- One side wall of an open rack for 25 steel frames; carries its front gate. 3,000 yearly.
- Datum: front outer bottom corner; x rearward, y inward, z up, mm. Length 276, height 187.
- Frames (1.2 thick): flats y6, undersides from z12 every 6.35; 1 mm side play.
- Bridge butts at y12.5: M3 at x85.5/190.5, z182; lifts 120 N.
- Bars, 20x8, end at y10.5: M3 at x122.5/256.5, z4.5.
- Stop strip, 11 wide: x215, back y4.5, z1–171; countersunk M3 at z12/160.
- Stacking pin, 5 mm: x138, y6.25, 8 deep; the cassette below presents another, 5.5 tall.
- Wire gate, 2.5 mm: axis x24.7, y6.25; tip ends z171.5/10.95; arms 27.8 long, z184.5/2.55. It parks inside the outer face, swings round the front and stops 45° inward.
- Acetal pad above the lower arm: 11.9x10.4x2.6, corners R2, centre x25.2, face z3.4; moulding stub in front, under 3 mm wide.
- Wet wipes.

The slots run the full length, so a ribbed extrusion in aluminium 6063 gives the form. Milling brings it to size, and anodising protects it from water and wipes.

- The plate is 12.5 mm thick. Slots 7.5 mm deep put their floors at y5, 1 mm behind the frame's flat. At 4.85 mm wide they leave 1.5 mm ribs, and their mouths flare to lead frames in.
- The stop's pocket is 8 mm deep and open at the bottom, so it drains. 4.5 mm stays behind it for the countersunk heads.
- The front 56.5 mm is stepped, down to z179.5 and up to z4, so the gate's arms pass within the plate's height.
- A groove 3 mm deep parks the upright 0.5 mm below the outer face.
- A lug left in the bottom step has a 45° face that stops the lower arm.
- The pad's pocket is 2 mm deep, with a relief in its front wall for the stub.
- The lower pivot hole ends 0.8 mm under the first slot, so its depth needs care.

CAD program (CadQuery, mm):

```python
"""Gate plate."""

from math import radians, sin, sqrt, tan
import cadquery as cq

LENGTH = 276
HEIGHT = 187
PLATE = 12.5
MIDDLE = LENGTH / 2
NOSE, CORNER = 5, 1
FIT = 0.4  # play of a stock bar in its milled seat
SLOTS, PITCH, SLOT, SLOT_DEPTH, FIRST_SHELF = 25, 6.35, 4.85, 7.5, 12
FLARE, FLARE_L = 0.5, 12  # each slot's mouth widens, from well behind the nose
BRIDGE_W = 111
BRIDGE_WALL = 6
BRIDGE_SCREW_X, BRIDGE_HOLE_DOWN = (BRIDGE_W - BRIDGE_WALL) / 2, 5
ROD_Z = HEIGHT - BRIDGE_HOLE_DOWN
BAR_W = 20
BAR_H = 8
BAR_Z = 4.5
BAR_XS = (122.5, 256.5)  # the front bar lies under the bridge
SEAT_W, SEAT_TOP, EAR, EAR_SPAN = BAR_W + FIT, BAR_Z + BAR_H / 2 + 0.1, 3, 24
SEAT_DEPTH = 2
STOP_X = 215
STOP_Z = 86
STOP_W = 11
STOP_HOLES = 148
POCKET_W, POCKET_Z = STOP_W + FIT, 176
POCKET_DEPTH = 8
WIRE = 2.5
PIVOT_X = 24.7
STEP_X, STEP_TOP = 56.5, 179.5
STEP_BOTTOM = 4
TOE = 1  # chamfer under the nose, which the lower bend passes
GROOVE_W, GROOVE_DEPTH, RUNOUT_DEPTH = 6.5, 3, 4
GROOVE_X = STEP_X - GROOVE_W / 2
RUNOUTS = ((STEP_TOP - 1.5, 1), (STEP_BOTTOM, -1))
PIVOT_HOLE = 2.6
PIVOT_TOP_DEPTH = 8
PIVOT_BOTTOM_DEPTH = 7.2
SHUT = 45
LUG_L, LUG_W = 12, 3.5  # left standing in the bottom step
LUG_X = PIVOT_X + PLATE / 2 / tan(radians(SHUT)) + WIRE / 2 / sin(radians(SHUT))
PAD_L = 12
PAD_W = 10.5
PAD_R = 2
PAD_DEPTH = 2
PAD_OFF = 0.5
PAD_RELIEF = 3  # in the pocket's front wall, for the stub of the pad's moulding gate
PIN = 5
PIN_IN = 8
SOCKET, SOCKET_DEPTH = 5.8, 7  # sockets take the pins of the cassette below
CLEARANCE = 3.4
CBORE = 6
CBORE_DEPTH = 3.2
CSINK = 6.9
CAP_SCREWS = [(MIDDLE + s * BRIDGE_SCREW_X, ROD_Z) for s in (-1, 1)] + [(x, BAR_Z) for x in BAR_XS]
STOP_SCREWS = [(STOP_X, STOP_Z + s * STOP_HOLES / 2) for s in (-1, 1)]


def side_plate():
    """What both plates share. The outer face is y = 0 and the ribs point to +y."""
    inside = cq.Workplane("XZ", origin=(0, PLATE, 0))
    plate = (
        cq.Workplane("XY")
        .box(LENGTH, PLATE, HEIGHT, centered=False)
        .edges("|Z and (<Y or >X)")
        .chamfer(CORNER)
        .edges("|Z and <X and >Y")
        .chamfer(NOSE)
    )

    slots = cq.Workplane("XZ", origin=(0, PLATE, 0))
    for i in range(SLOTS):
        z = FIRST_SHELF + i * PITCH
        slots = slots.polyline([
            (0, z - FLARE), (FLARE_L, z), (LENGTH, z),
            (LENGTH, z + SLOT), (FLARE_L, z + SLOT), (0, z + SLOT + FLARE),
        ]).close()
    plate = plate.cut(slots.extrude(SLOT_DEPTH))

    # pocket for the stop, open at the bottom
    pocket = (
        cq.Workplane("XZ", origin=(0, PLATE, 0))
        .center(STOP_X, POCKET_Z / 2)
        .slot2D(POCKET_Z + POCKET_W, POCKET_W, 90)
        .extrude(POCKET_DEPTH)
    )
    plate = plate.cut(pocket)

    # seats for the cross bars
    seats = (
        cq.Workplane("XZ", origin=(0, PLATE, 0))
        .pushPoints([(x, SEAT_TOP / 2) for x in BAR_XS])
        .rect(SEAT_W, SEAT_TOP)
        .extrude(SEAT_DEPTH)
    )
    ears = (
        cq.Workplane("XZ", origin=(0, PLATE, 0))
        .pushPoints([(x, SEAT_TOP - EAR / 2) for x in BAR_XS])
        .slot2D(EAR_SPAN, EAR)
        .extrude(SEAT_DEPTH)
    )
    plate = plate.cut(seats).cut(ears)

    plate = (
        plate.copyWorkplane(cq.Workplane("XZ"))
        .pushPoints(CAP_SCREWS)
        .cboreHole(CLEARANCE, CBORE, CBORE_DEPTH)
    )
    plate = (
        plate.copyWorkplane(cq.Workplane("XZ"))
        .pushPoints(STOP_SCREWS)
        .cskHole(CLEARANCE, CSINK, 90)
    )

    pin = cq.Workplane("XY", origin=(MIDDLE, PLATE / 2, HEIGHT)).circle(PIN / 2).extrude(-PIN_IN)
    socket = cq.Workplane("XY", origin=(MIDDLE, PLATE / 2, 0)).circle(SOCKET / 2).extrude(SOCKET_DEPTH)
    return plate.cut(pin).cut(socket)


plate = side_plate()

# steps that clear the arms
for z in (STEP_TOP, STEP_BOTTOM - HEIGHT):
    plate = plate.cut(
        cq.Workplane("XY", origin=(0, 0, z)).box(STEP_X, PLATE, HEIGHT, centered=False)
    )

toe = (
    cq.Workplane("XZ", origin=(0, 0, STEP_BOTTOM))
    .polyline([(0, 0), (TOE, 0), (0, TOE)])
    .close()
    .extrude(-PLATE)
)
plate = plate.cut(toe)

# parking groove
groove = cq.Workplane("XY", origin=(STEP_X - GROOVE_W, 0, 0)).box(
    GROOVE_W, GROOVE_DEPTH, HEIGHT, centered=False
)
plate = plate.cut(groove)

# run-outs that clear the wire's bends
for z, way in RUNOUTS:
    runout = (
        cq.Workplane("XZ")
        .center(GROOVE_X - GROOVE_W / 2, z + way * GROOVE_W / 2)
        .slot2D(GROOVE_W * sqrt(2) + GROOVE_W, GROOVE_W, -45 * way)
        .extrude(-RUNOUT_DEPTH)
    )
    plate = plate.cut(runout)

# lug that stops the shut gate's lower arm
lug = (
    cq.Workplane("XY", origin=(LUG_X, PLATE, 0))
    .polyline([(0, 0), (-LUG_W / tan(radians(SHUT)), -LUG_W), (LUG_L, -LUG_W), (LUG_L, 0)])
    .close()
    .extrude(STEP_BOTTOM)
)
plate = plate.union(lug)

# pocket that keys the detent pad
pad = (
    cq.Workplane("XY", origin=(PIVOT_X + PAD_OFF, PLATE / 2, 0))
    .rect(PAD_L, PAD_W)
    .extrude(STEP_BOTTOM + PAD_DEPTH)
    .edges("|Z")
    .fillet(PAD_R)
    .moveTo(-PAD_L / 2, 0)
    .circle(PAD_RELIEF / 2)
    .extrude(STEP_BOTTOM + PAD_DEPTH)
)
plate = plate.cut(pad)

pivot_top = (
    cq.Workplane("XY", origin=(PIVOT_X, PLATE / 2, STEP_TOP))
    .circle(PIVOT_HOLE / 2)
    .extrude(-PIVOT_TOP_DEPTH)
)
pivot_bottom = (
    cq.Workplane("XY", origin=(PIVOT_X, PLATE / 2, STEP_BOTTOM))
    .circle(PIVOT_HOLE / 2)
    .extrude(PIVOT_BOTTOM_DEPTH)
)
plate = plate.cut(pivot_top).cut(pivot_bottom)

result = plate
```
